Two coaxial knobs on a microscope stage must keep their setting, and each needs a drag that a user can change by hand. This part squeezes a wave washer to set that drag.

- It sits on a hollow brass shaft of 8 mm with an M8 x 0.75 thread, 11 mm long, at the lower end. Two of the part share this thread and must not touch.
- The upper one bears on a wave washer of 13.8 mm outside diameter, the lower one on a nylon washer of 5.3 x 10 mm. The wave washers go from 1.0 mm free to 0.7 mm in use.
- A bought M2.5 x 4 set screw with a 1 mm nylon tip holds the setting against the shaft. It must not stand out.
- The upper one dips into a knob's 23 mm opening.
- A hand may push along the shaft with 20 N.
- 4,000 a year, for indoor use.

The set screw decides the diameter. From the shaft's radius of 4 mm, the nylon tip adds 1 mm and the screw 4 mm, which makes 9 mm. An 18 mm disc therefore just buries the screw, still enters the 23 mm opening, and gives two fingers a rim to turn.

A thickness of 5 mm lets two discs share the 11 mm of thread with a small gap between them. It leaves room for the M2.5 cross hole at mid-height, and about six turns of thread to carry 20 N. Squeezing the washer by its 0.3 mm takes 0.3/0.75 = 0.4 of a turn, fine enough to set by feel.

The face is flat right up to the 8 mm bore, so the 10 mm nylon washer has a ring 1 mm wide to bear on.

I turn it from free-cutting brass bar and tap it. Small chamfers spare the fingers.

The part in CadQuery (millimetres):

```python
"""Friction disc."""

import cadquery as cq

EDGE = 0.3
JOURNAL_D = 8
DISC_D = 18
DISC_T = 5

side_bore = (
    cq.Workplane("YZ", origin=(0, 0, DISC_T / 2))
    .circle(2.5 / 2)
    .extrude(DISC_D)
)

disc = (
    cq.Workplane("XY")
    .circle(DISC_D / 2)
    .extrude(DISC_T)
    .edges("%CIRCLE")
    .chamfer(EDGE)
    .faces(">Z")
    .workplane()
    .hole(JOURNAL_D)
    .cut(side_bore)
)

result = disc
```
